At the head of a lift's fixed column, two rollers guide the moving column, one on each side. Each turns on a bought needle bearing, 16 × 22 × 12 mm, on a shouldered bolt through the column's side wall, and runs on an aluminium flange (yield 240 MPa) that lies 32 mm behind the column's front lip. From the wall's inner face, a 1.5 mm shim comes first, then 0.1 mm of running gap to the roller, the bolt's 21 mm head ends at 17 mm, and the moving column's fin stands at 18 mm; the roller's free face must reach past the head and guide that fin sideways. The flange grows out of the fin with a 1 mm root radius. Load is 1.9 kN a roller at full height, rolling slowly, in site dust with grease; 3,000 are needed a year.

The gap of 32 mm allows a 30 mm diameter with running play on both sides. Steel on aluminium is the limit here: 1.9 kN over 13.6 mm of contact gives some 415 MPa at the surface and a Tresca stress near 249 MPa, 4% over the flange's yield. So the tread uses nearly all the width there is, 16 mm, which also puts its face 0.6 mm beyond the bolt's head and leaves 0.4 mm to the fin. The flange yields slightly under the first passes and then carries the roller elastically, as a free-rolling line contact does up to a surface pressure of twice the yield, here 480 MPa.

That outer edge has a 1 mm chamfer, to stay off the flange's root radius. A 0.6 mm chamfer does so only while the 0.4 mm to the fin is open: with the face on the fin, the tread's edge then meets the 1 mm radius where it still stands 0.08 mm high, and bites into it. With 1 mm, the edge comes no nearer than the end of the radius; that leaves 13.6 mm of contact, where 0.6 mm leaves 14 mm, and adds under 2% to the stress. The bore is reamed to 21.97 mm, so that the 22 mm needle cup presses in and is backed by solid steel. I turn, chamfer and ream it from 42CrMo4 bar in one chucking, which keeps tread and bore concentric, then zinc-plate it with the bore plugged, as zinc there would make the cup's fit too tight.

The model, in OpenSCAD:

```openscad
// Top roller. z = 0 is its face at the shim, 1.6 mm from the wall; the free face is up.

$fn = 96;

NEEDLE_D = 22;
TOP_ROLLER_D = 30;
ROLLER_W = 16;
ROLLER_EDGE = 1;  // as the flange's root radius, to clear it with the face on the fin
ROLLER_BORE = NEEDLE_D - 0.03;
d = TOP_ROLLER_D;

rotate_extrude()
    polygon([
        [ROLLER_BORE / 2, 0],
        [d / 2, 0],
        [d / 2, ROLLER_W - ROLLER_EDGE],
        [d / 2 - ROLLER_EDGE, ROLLER_W],
        [ROLLER_BORE / 2, ROLLER_W]
    ]);
```
